On the tail of a toy robot, a 9 V block (6LR61) has to be held so that a child can change it by hand, and so that a coin can't bridge its live contacts. The block is 46.5 to 48.5 mm long over its terminals, 26.5 mm wide and 17.5 mm high, and weighs 46 g. Its terminals are 12.7 mm apart, at half its height, and stand out 2.5 mm. They meet two snaps, a socket 8.4 mm and a stud 5.7 mm across, with a 0.6 mm base, whose 3 mm rivets grip a wall of 1.4 mm and end in heads 5 mm across and 0.6 mm high. The tail is a flat plate with M3 holes at x = 0 and -12 mm, y = ±18 mm; the block lies along x. The plate ends at x = -18 mm, and nothing lies close under the tray beyond that edge. Yearly need: 10,000.

The block must move 2.5 mm to leave its snaps, and then be held against them. A lid would be a second piece to lose, so the far wall is a spring tongue that bends back 2.8 mm for this stroke. Its two noses press on the end of the longest block and reach over it. The shortest block ends 2 mm short of them, so only its snaps hold it home; the lips still reach 0.6 mm over it.

The tongue stands on a strip of the floor, 15 mm wide and thinned from below to 1.2 mm, free for about 10 mm. It lies beyond the plate's edge, so it can bend down. At a height of 17 mm the stroke turns it by 0.16 rad, which strains the strip by about 1 %.

But the lips let the block out only tilted. Its snap end has to rise 7 mm to pass the snaps, which tilts it by 0.15 rad and pushes the upper edge of its far end back by about 4 mm in all. That turns the tongue by 0.22 rad and strains the strip by about 1.3 %. At the floor's full 1.8 mm it would be about 2 %, and more at sharp corners, where the strip would be likely to crack after repeated changes. So the corners at the tongue's foot and at the windows' inner ends have a radius of 0.6 mm. ABS bears that for occasional changes. The thinner strip is a softer spring, but when the longest block has moved 2.5 mm it still pushes back with nearly 4 N, about eight times the block's weight.

The snap wall is 4.2 mm thick, with a well 10 mm wide behind each rivet, so the live heads lie 2.2 mm deep and a coin can't touch both. On the inside a rib stands between the two snaps. A scoop in one side lets a thumb lift the block, and a notch in the tongue lets a finger push it home.

It is injection moulded in ABS. Windows in the floor let the mould reach under the noses without a slide there.

The model, in build123d:

```python
"""Battery tray. Three holes in each tab; two of them meet the holes of the tail's plate."""

import math
from build123d import *

PITCH = 12
HOLE = 3.3  # clears M3
PLATE_CORNER = 3
DRAFT = 0.6  # degrees, on moulded walls
SHUT_OFF = 3.5  # degrees, where the halves of a mould close on each other
INSIDE_R, FLOOR_R = 0.9, 0.75  # between the walls of a moulded shell, and between wall and floor
TRAY_W, TRAY_H, TRAY_WALL, TRAY_FLOOR = 30, 18, 1.6, 1.8
TRAY_END, END_WALL = 28, 4.2  # from the tabs' middle to the outside of the wall with the snaps
WELL_D = 10  # each rivet's head lies sunk in a well, where nothing straight can touch both
FENCE, FENCE_H = 1.4, 2.6  # a rib between the poles
TAB, TAB_L, TAB_Y, TAB_EDGE = 2, 34, 1.5 * PITCH, 4.5
BATTERY_L = 46
BATTERY_H = 17.5
SNAP_PITCH = 12.7
SNAP_H = 2.5
SNAP_BASE = 0.6
SNAP_HOLE = 3.2
SNAP_GRIP = 1.4
SCOOP_W, SCOOP_Z = 18, 7  # a thumb reaches the battery through the side wall at +y
SNAP_Z = TRAY_FLOOR + BATTERY_H / 2
SNAP_WALL = TRAY_END - END_WALL
BATTERY_X = SNAP_WALL - SNAP_BASE - SNAP_H
BATTERY_END = BATTERY_X - BATTERY_L
STROKE = SNAP_H + 0.3  # that takes the block off its snaps
TONGUE_L, TONGUE_W, TONGUE_H, TONGUE_SLOT, TONGUE_PRESS = 12, 15, 22, 1.2, 0.04
STRIP, STRIP_R = 1.2, 0.6  # the strip that bends under the tongue: its thickness, and the radius of the corners at its ends
NOSE_Y, NOSE_W, NOSE_Z, NOSE_LIP, NOSE_PLAY_Z, NOSE_RISE = 9.9, 1.6, 17, 2.6, 0.2, 0.7
FINGER_W = 13  # a finger pushes the block home through the tongue
TONGUE_X = BATTERY_END - STROKE - 0.3
TRAY_FAR = TONGUE_X - TRAY_FLOOR


def slope(height, degrees=DRAFT):
    """How far a drafted wall leans over that height."""
    return height * math.tan(math.radians(degrees))


def level(z):
    return Plane.XY.offset(z)


def rounded(length, width, corner, z=0):
    with BuildSketch(level(z)) as sketch:
        RectangleRounded(length, width, corner)
    return sketch.sketch


def circles(points, d, z=0):
    with BuildSketch(level(z)) as sketch:
        with Locations(*points):
            Circle(d / 2)
    return sketch.sketch


def oblongs(points, length, width, z=0):
    with BuildSketch(level(z)) as sketch:
        with Locations(*points):
            Rectangle(length, width)
    return sketch.sketch


def scoop(width, plane):
    """A notch for a finger, open upward."""
    with BuildSketch(plane) as sketch:
        Polygon((-width / 2, SCOOP_Z), (width / 2, SCOOP_Z), (width / 2 + 1, TONGUE_H + 1), (-width / 2 - 1, TONGUE_H + 1), align=None)
        fillet(sketch.vertices().group_by(Axis.Y)[0], PLATE_CORNER)
    return sketch.sketch


def nose_wedges():
    """The noses' sides, which lean as the steel under them must."""
    with BuildPart() as part:
        with BuildSketch(Plane.YZ.offset(TRAY_FAR)):
            with Locations(*[(s * NOSE_Y, 0) for s in (-1, 1)]):
                Trapezoid(NOSE_W + 2 * slope(TONGUE_H, SHUT_OFF), TONGUE_H, 90 - SHUT_OFF, align=(Align.CENTER, Align.MIN))
        extrude(amount=TONGUE_L)
    return part.part


def tongue_noses():
    """They press on the longest block's end, and their lips reach over any."""
    root, face, lip_z, foot = TONGUE_X - TRAY_FLOOR / 2, BATTERY_END + TONGUE_PRESS, TRAY_FLOOR + BATTERY_H + NOSE_PLAY_Z, NOSE_Z - 2
    tip = face + NOSE_LIP
    with BuildPart() as part:
        with BuildSketch(Plane.XZ):
            Polygon((root, foot), (face, NOSE_Z), (face, lip_z), (tip, lip_z + NOSE_RISE), (tip, lip_z + NOSE_RISE + 1), (face, TONGUE_H), (root, TONGUE_H), align=None)
        extrude(amount=TRAY_W / 2, both=True)
        add(nose_wedges(), mode=Mode.INTERSECT)
    return part.part


def tongue_foot():
    """Fills the corners between the tongue and its strip to a radius; sunk a little into both."""
    root, front = TONGUE_X - TRAY_FLOOR / 2, TONGUE_X + STRIP_R - 0.03
    top, side = TRAY_FLOOR + STRIP_R - 0.03, TONGUE_W / 2 + STRIP_R
    middle = [((root + front) / 2, 0)]
    with BuildPart() as part:
        # Above the strip
        extrude(oblongs(middle, front - root, TONGUE_W), top)
        extrude(Plane.XZ * circles([(front, top)], 2 * STRIP_R), TONGUE_W, both=True, mode=Mode.SUBTRACT)
        # Beside the strip
        extrude(oblongs(middle, front - root, 2 * side), TRAY_FLOOR)
        extrude(circles([(front, s * side) for s in (-1, 1)], 2 * STRIP_R), TRAY_FLOOR, mode=Mode.SUBTRACT)
    return part.part


inside, poles = TRAY_W - 2 * TRAY_WALL, [(s * SNAP_PITCH / 2, SNAP_Z) for s in (-1, 1)]
near, beyond = SNAP_WALL - slope(SNAP_Z - TRAY_FLOOR), TRAY_FAR - TRAY_WALL
window = (inside - TONGUE_W) / 2
with BuildPart() as part:
    extrude(Pos((TRAY_END + TRAY_FAR) / 2, 0) * rounded(TRAY_END - TRAY_FAR, TRAY_W, TRAY_WALL / 2), TRAY_H, taper=DRAFT)
    extrude(rounded(TAB_L, 2 * (TAB_Y + TAB_EDGE), PLATE_CORNER), TAB, taper=DRAFT)
    with BuildPart(mode=Mode.SUBTRACT) as room:
        extrude(Pos((near + beyond) / 2, 0) * rounded(near - beyond, inside, INSIDE_R, TRAY_FLOOR), TRAY_H - TRAY_FLOOR, taper=-DRAFT)
        fillet(room.faces().sort_by(Axis.Z)[0].edges(), FLOOR_R)
    extrude(circles([(k * PITCH, s * TAB_Y) for k in (-1, 0, 1) for s in (-1, 1)], HOLE), TAB, mode=Mode.SUBTRACT)
    extrude(scoop(SCOOP_W, Plane.XZ), -TRAY_W, mode=Mode.SUBTRACT)
    # Snap end: rivet holes, wells and the rib between the poles
    extrude(Plane.YZ * circles(poles, SNAP_HOLE), TRAY_END, mode=Mode.SUBTRACT)
    extrude(Plane.YZ * circles(poles, WELL_D, SNAP_WALL + SNAP_GRIP), END_WALL, taper=-2 * DRAFT, mode=Mode.SUBTRACT)
    extrude(oblongs([(SNAP_WALL + (SNAP_GRIP - FENCE_H) / 2, 0)], FENCE_H + SNAP_GRIP, FENCE, TRAY_FLOOR), TRAY_H - TRAY_FLOOR, taper=DRAFT)
    # Tongue: a window on each side of its strip, the upright and its foot, the strip thinned from below, the finger notch and the noses
    for s in (-1, 1):
        extrude(Pos(TRAY_FAR, s * (TONGUE_W + window) / 2) * rounded(2 * TONGUE_L, window, STRIP_R, TRAY_FLOOR + FLOOR_R), -TRAY_FLOOR - FLOOR_R, taper=DRAFT, mode=Mode.SUBTRACT)
    extrude(oblongs([(TRAY_FAR + TRAY_FLOOR / 2, 0)], TRAY_FLOOR, inside - 2 * TONGUE_SLOT), TONGUE_H, taper=DRAFT)
    add(tongue_foot())
    extrude(oblongs([(TRAY_FAR, 0)], 2 * (TONGUE_L + 1), inside - TONGUE_SLOT / 2), TRAY_FLOOR - STRIP, taper=45, mode=Mode.SUBTRACT)
    extrude(scoop(FINGER_W, Plane.YZ.offset(beyond)), TRAY_WALL + TRAY_FLOOR, mode=Mode.SUBTRACT)
    add(tongue_noses())

result = part.part
```
